Under the robot's turret something has to stick down and push the swing axis' stop lever. It sits in a bore of 45 mm, which runs right through a cast ear about 62 mm thick and whose centre is 233 mm from the swing axis.

All heights are from the bore's mouth, downward. The lever's upright flank can be touched from 12 to 41 mm. A box lid with its screws passes at 69 mm. Sideways, the flank stands 36 mm beyond the plane that the bore's centre reaches at 180° of swing, and the first hard contact must come at 183°.

A runaway puts 83 kN across the piece. It has to survive that, since only the lever's buffer is meant to be replaced. 800 a year.

The stop angle fixes the diameter. At 183° the centre has gone 233 × sin 3° = 12 mm past the plane, and the flank is at 36 mm, so the pin's radius is 24 mm: 48 mm across.

It stands out 39 mm, which covers most of the flank and stays 30 mm above the box. With 83 kN in the middle of the contact, 25 mm from the mouth, the 45 mm root sees 83,000 × 25 / 8,950 = 232 MPa. If the lever bears only at the tip, it is about 350 MPa. Mild steel would bend, so the pin is turned from tempered 42CrMo4 bar.

The shank is 45.06 mm for a press fit and 60 mm long, so it ends about 2 mm below the ear's upper face. The step from 45 to 48 mm seats against the casting and sets the depth. Both ends have a 1 mm chamfer.

The model, in CadQuery:

```python
"""Stop pin. z = 0 is the bore's mouth, and z points up into the bore: the pin hangs below, at negative z."""

import cadquery as cq

GRIP = 0.02
STOP_PIN, STOP_SHANK, STOP_PIN_LENGTH, STOP_SHANK_LENGTH = 48, 45, 39, 60

pin = cq.Workplane("XY").circle(STOP_PIN / 2).extrude(-STOP_PIN_LENGTH).faces("<Z").edges().chamfer(1)
shank = cq.Workplane("XY").circle((STOP_SHANK + 3 * GRIP) / 2).extrude(STOP_SHANK_LENGTH).faces(">Z").edges().chamfer(1)

result = pin.union(shank)
```
